This housing guides two parallel 16 mm air pistons. Take x from its front face, z from its mounting face, y from its centreline.

- Pistons: y ±12.5, z 10.5, from x 36 to 136.8. Their magnets work 4 mm round switches, slid along the housing.
- Front sleeves, too thin for a seal groove: 16.95 mm diameter from x 2.5 to 6, 16.67 mm to 30.5, 15 mm to 35.
- Rear plugs, with seals: 16.47 mm from x 138.5, 16.95 mm from 141.6 to 142.5.
- A 17 x 1 circlip outside each takes blows of 520 N.
- M5 air fittings in one side at x 24 and 136; each feeds both pistons. Proof pressure 1.05 MPa.
- Stop screw: M5, 11 mm deep in front, y 0, z 5.5.
- M4 machine screws from above: y 0 at x 15 and 125; y ±24 at x 70.

Stay within 60 x 24 mm. Yearly need: 3,000.

The section is constant apart from its ends and holes, so I extrude it in 6063-T6, 54 x 21 mm, with three C-slots for the switches. It is sawn to 145 mm, machined, honed and hard anodised for the running seals.

The 9 mm web between the bores takes the centre screws, the stop thread and a 3 mm passage from each port to the far bore. The front port would open against a sleeve, so a 17.8 mm gallery from x 21 to 32 carries the air round it. The sleeves' O-rings lie in grooves of the 16.7 mm seats.

The side screws interrupt two switch slots. The third stays free: counterbores 7.4 mm deep sink the centre screws' low heads, 2.8 mm high, under it.

The thinnest pressure wall, 0.88 mm from slot to O-ring groove, sees 1.05 x 9.15 / 0.88 = 11 MPa at proof pressure. A 520 N blow puts 520 / 21.9 = 24 MPa on the circlip groove's shoulder.

The part in build123d (millimetres):

```python
"""Single body."""

import math
from build123d import *

M4_CLEAR = 4.5
M5, M5_PITCH, M5_CORE = 5, 0.8, 4.2
TAP_LEAD = 1.2  # drilled hole beyond a thread
DRILL_POINT = 140
SINK = 0.2  # countersink at the mouth of a hole
EDGE = 0.3  # lead-in and edge chamfer
BODY_W, BODY_H, BODY_R = 54, 21, 0.5
SINGLE_L = 145
BORE = 16
ROD_PITCH = 25
AXIS_Z = BODY_H / 2
ROD_YS = (-ROD_PITCH / 2, ROD_PITCH / 2)
SLOT_D, SLOT_NECK, SLOT_SUNK, SLOT_LIP_R = 4.3, 3, 2.3, 0.25  # C-slot for 4 mm round cylinder switches
SLOT_SPAN = 18
SLOT_YS = ((ROD_PITCH - SLOT_SPAN) / 2, (ROD_PITCH + SLOT_SPAN) / 2)  # in the top, either side of the far bore; a third slot runs along the far side
MOUTH_D = 17  # a rear cover's O-ring passes the mouth and its circlip groove unsqueezed
SEAT_D, REAR_SEAT_D = 16.7, 16.5  # for the rod covers and the rear covers, H7; a piston seal passes the seat and its port unsqueezed
LEAD_ANGLE = 30  # of every cone and ramp that a seal passes
CLIP_GROOVE_D, CLIP_GROOVE_W, CLIP_MARGIN = 17.8, 1.1, 1.5  # DIN 472, 17 x 1
CLIP_T = 1
COVER_SUNK = CLIP_MARGIN + CLIP_T  # the air holds each cover out against its circlip
COVER_PLAY = 0.2  # a cover's flange to the cone that it stops on, so that the circlip always enters
MOUNT_CBORE, SIDE_CBORE_DEPTH = 7.5, 4.5  # for ISO 4762 M4 screws
CENTRE_CBORE_DEPTH = 7.4  # for DIN 7984 M4 screws, whose low heads lie under the inner switch slot
MOUNT_FIRST = 15
SINGLE_MOUNT_SPAN = 110
MOUNT_ACROSS = 48
FRONT_PORT = 24
REAR_PORT = 9
SINGLE_PORTS = (FRONT_PORT, SINGLE_L - REAR_PORT)
PORT_THREAD = 9  # tapped right through the wall
PORT_ROOM = M5 / 2 + 0.5  # a rod cover's fit ends this far before its port, and the bore begins at least this far behind it
PASSAGE_D = 3  # from the port through the web to the far bore
BUSH_L = 24
DUST_SEAL_L = 3
SEAT_RING = (16.5, 1)
SQUEEZE, GROOVE_WIDTH = 0.2, 1.4  # of an O-ring's cord
FLANGE_L = 3.5
REAR_FLANGE_L = 0.9
BUSH_FLOOR, BUSH_WALL = DUST_SEAL_L + BUSH_L, 1
SHORT_BARREL = BUSH_FLOOR + BUSH_WALL
REAR_COVER_L = 4
MOUTH_DEPTH, REAR_MOUTH_DEPTH = COVER_SUNK + FLANGE_L + COVER_PLAY, COVER_SUNK + REAR_FLANGE_L + COVER_PLAY
SEAT_RING_AT = 8  # a rod cover is a thin sleeve round its bush, so its O-ring lies in a groove of the seat
GALLERY_D = 17.8  # leads the air from the front port round the short cover's barrel to its nose
GALLERY_FROM, GALLERY_TO = FRONT_PORT - PORT_ROOM, COVER_SUNK + SHORT_BARREL + 1.5
GALLERY_LAND = 0.5  # on to the cone for the piston seal
SHORT_END = dict(seat_d=SEAT_D, mouth_depth=MOUTH_DEPTH, seat_depth=GALLERY_TO + GALLERY_LAND, ring=True, gallery=True)
REAR_END = dict(seat_d=REAR_SEAT_D, mouth_depth=REAR_MOUTH_DEPTH, seat_depth=COVER_SUNK + REAR_COVER_L + COVER_PLAY)  # the pistons go in from the front, so no seal passes the rear port
STOPPER_Z = 5.5
TRIM, TRIM_GRIP = 5, 6  # how far a stopper shortens the stroke, and the thread that it then keeps in the body
STOPPER_THREAD = TRIM + TRIM_GRIP + 2 * M5_PITCH  # with the tap's lead; the tap drill runs on into the nearest mounting hole
LOW = (Align.CENTER, Align.CENTER, Align.MIN)
HIGH = (Align.CENTER, Align.CENTER, Align.MAX)


def ring_groove(ring):
    """Depth and width of the groove for an O-ring."""
    return ring[1] * (1 - SQUEEZE), ring[1] * GROOVE_WIDTH


def point_length(d):
    return d / 2 / math.tan(math.radians(DRILL_POINT / 2))


def half_section(*points):
    """Half of a round piece's section, from (radius, z) corners."""
    with BuildSketch(Plane.XZ) as section:
        Polygon(*points, align=None)
    return section.sketch


def tapped_hole(d, core, thread, drilled=None):
    """A tapped hole, down from z = 0: blind, or drilled on to the axis of another hole."""
    deep = drilled or thread + TAP_LEAD
    with BuildPart() as hole:
        revolve(half_section((0, 0), (d / 2 + SINK, 0), (d / 2, -SINK), (d / 2, -thread), (core / 2, -thread), (core / 2, -deep),
                             (0, -deep - (0 if drilled else point_length(core)))), Axis.Z)
    return hole.part


def cone_length(step):
    """The length of a lead-in that rises by step."""
    return step / math.tan(math.radians(LEAD_ANGLE))


def cover_seat(seat_d, mouth_depth, seat_depth, ring=False, gallery=False):
    """The end of a bore, down from z = 0: mouth with its circlip groove, cone, seat with any O-ring groove and air gallery, and cone to the bore."""
    mouth, seat, bore, groove, wall = MOUTH_D / 2, seat_d / 2, BORE / 2, CLIP_GROOVE_D / 2, CLIP_MARGIN + CLIP_GROOVE_W
    end = seat_depth + cone_length(seat - bore)
    with BuildPart() as room:
        revolve(half_section((0, 0), (mouth + EDGE, 0), (mouth, -EDGE), (mouth, -CLIP_MARGIN), (groove, -CLIP_MARGIN), (groove, -wall), (mouth, -wall),
                             (mouth, -mouth_depth), (seat, -mouth_depth - cone_length(mouth - seat)), (seat, -seat_depth), (bore, -end), (0, -end)), Axis.Z)
        if ring:
            depth, width = ring_groove(SEAT_RING)
            with Locations((0, 0, -SEAT_RING_AT)):
                Cylinder(seat + depth, width, align=HIGH)
        if gallery:
            with Locations((0, 0, -GALLERY_FROM)):
                Cylinder(GALLERY_D / 2, GALLERY_TO - GALLERY_FROM, align=HIGH)
    return room.part


def body_outline():
    """The outside of the extruded section, with its three switch slots; x is the width and y the height."""
    with BuildSketch() as outline:
        with Locations((0, AXIS_Z)):
            RectangleRounded(BODY_W, BODY_H, BODY_R)
        with Locations(*[Location((y, BODY_H - SLOT_SUNK)) for y in SLOT_YS], Location((BODY_W / 2 - SLOT_SUNK, AXIS_Z), -90)):
            Circle(SLOT_D / 2, mode=Mode.SUBTRACT)
            Rectangle(SLOT_NECK, SLOT_D, align=(Align.CENTER, Align.MIN), mode=Mode.SUBTRACT)
        lips = [v for v in outline.vertices() if (math.isclose(v.Y, BODY_H) and abs(v.X) < BODY_W / 2 - 2 * BODY_R)
                or (math.isclose(v.X, BODY_W / 2) and abs(v.Y - AXIS_Z) < SLOT_NECK)]
        fillet(lips, SLOT_LIP_R)
    return outline.sketch


def mount_holes(span):
    """The two centre holes and the two side holes, as (x, y)."""
    return [(MOUNT_FIRST, 0), (MOUNT_FIRST + span, 0)], [(MOUNT_FIRST + span / 2, s * MOUNT_ACROSS / 2) for s in (-1, 1)]


length = SINGLE_L
depths = (SHORT_END, REAR_END)
ports = SINGLE_PORTS
mount_span = SINGLE_MOUNT_SPAN
stoppers = 1

ends = [Plane((0, 0, 0), z_dir=(-1, 0, 0)), Plane((length, 0, 0), z_dir=(1, 0, 0))]
centre_holes, side_holes = mount_holes(mount_span)
port, stopper = tapped_hole(M5, M5_CORE, PORT_THREAD, (BODY_W - ROD_PITCH) / 2), tapped_hole(M5, M5_CORE, STOPPER_THREAD, MOUNT_FIRST)
outline, seats = body_outline(), [cover_seat(**end) for end in depths]
with BuildPart() as part:
    with BuildSketch(Plane.YZ):
        add(outline)
        with Locations(*[(y, AXIS_Z) for y in ROD_YS]):
            Circle(BORE / 2, mode=Mode.SUBTRACT)
    extrude(amount=length)
    for end, seat in zip(ends, seats):
        with Locations(*[Pos(0, y, AXIS_Z) * end.location for y in ROD_YS]):
            add(seat, mode=Mode.SUBTRACT)
    with Locations(*[Pos(0, 0, STOPPER_Z) * end.location for end in ends[:stoppers]]):
        add(stopper, mode=Mode.SUBTRACT)
    for holes, depth in ((centre_holes, CENTRE_CBORE_DEPTH), (side_holes, SIDE_CBORE_DEPTH)):
        with Locations(*[(x, y, BODY_H) for x, y in holes]):
            CounterBoreHole(M4_CLEAR / 2, MOUNT_CBORE / 2, depth)
    with Locations(*side_holes):
        Cylinder(MOUNT_CBORE / 2, SIDE_CBORE_DEPTH, align=LOW, mode=Mode.SUBTRACT)
    with Locations(*[Location((x, -BODY_W / 2, AXIS_Z), (90, 0, 0)) for x in ports]):
        add(port, mode=Mode.SUBTRACT)
        Cylinder(PASSAGE_D / 2, (BODY_W + ROD_PITCH) / 2, align=HIGH, mode=Mode.SUBTRACT)

result = part.part
```
